Five identical pieces tie the two side shells of a toy dinosaur's body together across a central plate, 250,000 a year, and must hold when a child squeezes the shells with 50 N. Taking the mid-plane and the shells' edge line as datum, each shell has an outside recess 7.4 mm wide whose floor is 37.5 mm from the mid-plane and runs 12.4 mm down from the edge, with a window 7.15 mm wide from 7.4 to 11.4 mm down; the shell's inner rim lies at 33 mm, and nothing may stand out beyond 40 mm. The central plate is 7 mm thick, and its notch, 7.2 mm wide, has its floor 8.5 mm above the edge line; the piece should also steady this plate sideways, and it goes on by hand without tools.

A squeeze moves the shells inward, away from any hook that reaches in from outside. Each end therefore holds its shell from both sides. A tab in the recess carries a 0.8 mm barb that clicks into the window, and a lip 2.5 mm deep stands behind the inner rim with 0.15 mm of clearance. The lip's chamfer leads it in.

In the middle, a fork reaches 3.5 mm down over the central plate with 0.05 mm on each side, so the plate can't lean.

The piece is a 7 mm wide arch in injection-moulded ABS, which lets the tabs spring. Barbs, lips and fork all lie in its outline. Parted half way across the width, it needs no slides, which keeps a mould for 250,000 a year simple. Both faces are sunk to a 1.8 mm web within flanges, for even walls.

The model, in build123d:

```python
"""Rib. An arch across the body: X across, Y outward from the body sides' edges. Its two tabs click into them, its two lips hold them apart, and its fork braces the body centre."""

import cmath
import math
from build123d import *

WALL = 1.8
DRAFT = 1.5
S = "smooth"  # marks a point that an outline curves through; a number in its place is a corner's radius
CENTRE_W = 3.5
SIDE_W = (33, 40)
RIB_WIDTH, RIB_RISE, RIB_T, RIB_TAB, RIB_CATCH, RIB_BARB, RIB_SEAT_W = 7, 8.5, 3, 12, 7.5, 0.8, 37.5
RIB_FORK, RIB_FLANGE = 3.5, 1.4  # how far a rib reaches down over the rim of the body centre
RIB_LIP, RIB_LIP_T, RIB_LIP_LEAD, RIB_LIP_W = 2.5, 2.2, (0.8, 1.2), SIDE_W[0] - 0.15  # a lip behind each body side's rim keeps a squeezed side under the barb


def around(items):
    return zip(items[-1:] + items[:-1], items, items[1:] + items[:1])


def mitre(a, b, c):
    """The way that corner b moves when both its edges move 1 to the left."""
    n, m = 1j * (b - a) / abs(b - a), 1j * (c - b) / abs(c - b)
    return (n + m) / (1 + (n / m).real)


def corners(outline):
    """The outline's corners, anticlockwise, each with the radius that its edges have room for; inside corners count negative."""
    if sum(a[0] * b[1] - a[1] * b[0] for a, b, _ in around(outline)) < 0:
        outline = outline[::-1]
    points, wanted = [complex(*p[:2]) for p in outline], [p[2] if len(p) > 2 else 0.8 for p in outline]
    bend = lambda a, b, c: cmath.phase((c - b) / (b - a))
    reach = lambda a, b, c: min(abs(b - a), abs(c - b)) / 2
    points = [b - (r == S) * mitre(a, b, c) * reach(a, b, c) * math.tan(bend(a, b, c) / 4) for (a, b, c), r in zip(around(points), wanted)]
    return [(three[1], math.copysign(min(500 if r == S else r, reach(*three) / math.tan(abs(bend(*three)) / 2)), bend(*three))) for three, r in zip(around(points), wanted) if abs(bend(*three)) > 0.002]


def contour(outline, level, inset=0):
    """The outline as lines and arcs at a level."""
    rows, arcs, edges = corners(outline), [], []
    spot = lambda p: (p.real, p.imag, level)
    for (a, _), (b, r), (c, _) in around(rows):
        u, v, sign = (b - a) / abs(b - a), (c - b) / abs(c - b), math.copysign(1, r)
        radius, half, b = max(sign * (r - inset), 0.1), abs(cmath.phase(v / u)) / 2, b + inset * mitre(a, b, c)
        arcs.append((b - u * radius * math.tan(half), b + (v - u) / abs(v - u) * radius * (1 / math.cos(half) - 1), b + v * radius * math.tan(half)))
    for _, arc, following in around(arcs):
        edges.append(Edge.make_three_point_arc(*map(spot, arc)))
        if abs(following[0] - arc[2]) > 1e-6:
            edges.append(Edge.make_line(spot(arc[2]), spot(following[0])))
    return Wire(edges, sequenced=True)


def tapers(foot, top, mid, edge, draft):
    """Levels and insets of a drafted feature that is widest at mid, or else at its foot, and has its top edge broken."""
    mid, slope = foot if mid is None else mid, math.tan(math.radians(draft))
    shoulder = top - math.copysign(edge, top - foot)
    levels = [foot, *[mid] * ((mid - foot) * (shoulder - mid) > 1e-6), shoulder]
    return [(z, abs(z - mid) * slope) for z in levels] + [(top, abs(shoulder - mid) * slope + 0.8 * edge)] * bool(edge)


def pad(outline, foot, top, mid=None, edge=0, draft=DRAFT, inset=0):
    """An outline extruded with draft."""
    return Solid.make_loft([contour(outline, z, inset + d) for z, d in tapers(foot, top, mid, edge, draft)], ruled=True)


w, top, low, fork = RIB_SEAT_W + 0.05, RIB_RISE + RIB_T, RIB_RISE - RIB_FORK, CENTRE_W + 0.05
dish = [(fork + RIB_FLANGE, low + RIB_FLANGE), (13, low + RIB_FLANGE - 0.6, S), (24.5, 2.7, S), (28.5, 1.6), (29.5, 3.5), (25.8, 6, S), (13.3, top - RIB_FLANGE - 0.6, S), (fork + RIB_FLANGE, top - RIB_FLANGE - 0.1)]
lip = [(RIB_LIP_W - RIB_LIP_T, 0, 0.8), (RIB_LIP_W - RIB_LIP_T, -RIB_LIP, 0.4), (RIB_LIP_W - RIB_LIP_LEAD[0], -RIB_LIP, 0.4), (RIB_LIP_W, RIB_LIP_LEAD[1] - RIB_LIP, 0.4), (RIB_LIP_W, 0, 0.2)]
half = [(fork, RIB_RISE, 0.2), (fork, low, 0.8), (13, low - 0.6, S), (24, 1.3, S), *lip, (w, 0, 0.2), (w, -RIB_CATCH, 0.15), (w - RIB_BARB, -RIB_CATCH, 0.15), (w - RIB_BARB, -RIB_CATCH - 1, 0.2), (w + 0.4, -RIB_TAB, 0.3), (w + 1.9, -RIB_TAB, 0.4), (w + 1.9, 2.4, 2.5),
        (33, 3, 3), (26.3, 7.3, S), (13.5, top - 0.6, S)]
arch = [*half, (4, top, 30)]
with BuildPart() as part:
    add(pad(arch + [(-p[0], *p[1:]) for p in arch[::-1]], -RIB_WIDTH / 2, RIB_WIDTH / 2, mid=0, draft=0.8))
    add([pad([(side * p[0], *p[1:]) for p in dish], way * (RIB_WIDTH / 2 + 0.1), way * WALL / 2) for side in (1, -1) for way in (1, -1)], mode=Mode.SUBTRACT)
    with BuildSketch(Plane.YZ):
        with Locations((0, 0)):
            Rectangle(2 * RIB_TAB + 2, RIB_WIDTH + 2)
        SlotOverall(2 * RIB_TAB - 0.4, RIB_WIDTH + 0.2, mode=Mode.SUBTRACT)
        Rectangle(2 * RIB_TAB + 2, RIB_WIDTH + 2, align=(Align.MIN, Align.CENTER), mode=Mode.SUBTRACT)
    extrude(amount=45, both=True, mode=Mode.SUBTRACT)

result = part.part
```
